We need 12,000 shafts a year for a small outrunner motor whose propeller pulls upward with 15 N at 30,000 rpm, outdoors and with frequent crashes. Heights are from the motor's mounting face: two ball bearings of 4 mm bore, with inner rings 5.6 mm across, fill 2.3 to 6.3 and 9 to 13 mm; the rotor's aluminium bell has a 5.5 mm bore from 14.2 to 17.8 mm and must stay fixed to the shaft; on it stand a propeller hub 6 mm high with a 5.1 mm bore and an M5 nut 6 mm high. The rotor must lift out of its bearings by hand once an M2.5 screw with a washer, which carries the thrust into the lower inner ring, is taken from below.

Thrust alone is easy: 15 N over the 7.6 mm² around the M2.5 thread is 2 MPa. Crashes bend the 4 mm neck and the bearings want a true, hard surface, so the shaft is turned from 420 stainless steel, hardened and ground.

The journal is 3.993 mm and slides in the bearings by hand. A 5.4 mm collar rests on the upper inner ring only, and the 7 mm flange starts 0.4 mm higher, clear of the shield. The bell is pressed on a 5.53 mm seat, 0.03 mm tight, with a short lead-in. The propeller nut then draws it down on the flange.

The foot ends at 2.2 mm, 0.1 mm below the lower bearing. The washer therefore seats on the shaft and leaves 0.1 mm of end play rather than preloading the bearings. The M2.5 thread is 5.5 mm deep, in a hole of 7.5 mm. The M5 end reaches 30 mm, just past the nut, and has a 2.05 mm bore 4 mm deep.

The part in CadQuery (millimetres):

```python
"""Motor shaft."""

import cadquery as cq

TUBE_TOP = 13
BEARING_BORE = 4
BEARING_ZS = (2.3, 9)
JOURNAL_D = BEARING_BORE - 0.007
BELL_Z = 14.2
SEAT_Z = 17.8
BELL_BORE = 5.5
SHAFT_D = 5
SHAFT_TOP = 30
SHAFT_FLANGE_D = 7
SHAFT_PRESS = 0.03
SHAFT_LEAD = 0.35  # the press seat's lead-in; the nut draws the bell's hub square on the flange
SHAFT_FOOT = BEARING_ZS[0] - 0.1  # end play, so that the screw doesn't load the bearings
SHAFT_BORE, SHAFT_TAP, SHAFT_PILOT, SHAFT_HOLLOW = 2.05, 5.5, 7.5, 4  # solid between the two bores


def turned(profile):
    """A solid of revolution about z from (diameter, z) corners."""
    return cq.Workplane("XZ").polyline([(d / 2, z) for d, z in profile]).close().revolve(360, (0, 0), (0, 1))


foot, journal, seat, point = SHAFT_FOOT, JOURNAL_D, BELL_BORE + SHAFT_PRESS, 0.18 * SHAFT_BORE

result = turned([(2.5, foot), (journal - 0.4, foot), (journal, foot + 0.3), (journal, TUBE_TOP), (5.4, TUBE_TOP), (5.4, TUBE_TOP + 0.4),
               (SHAFT_FLANGE_D, TUBE_TOP + 0.4), (SHAFT_FLANGE_D, BELL_Z), (seat, BELL_Z), (seat, SEAT_Z - SHAFT_LEAD), (SHAFT_D, SEAT_Z),
               (SHAFT_D, SHAFT_TOP - 0.5), (SHAFT_D - 1, SHAFT_TOP), (SHAFT_BORE, SHAFT_TOP),
               (SHAFT_BORE, SHAFT_TOP - SHAFT_HOLLOW + point), (0, SHAFT_TOP - SHAFT_HOLLOW), (0, foot + SHAFT_PILOT),
               (SHAFT_BORE, foot + SHAFT_PILOT - point), (SHAFT_BORE, foot + SHAFT_TAP), (2.5, foot + SHAFT_TAP)])  # M2.5 below, M5 above
```
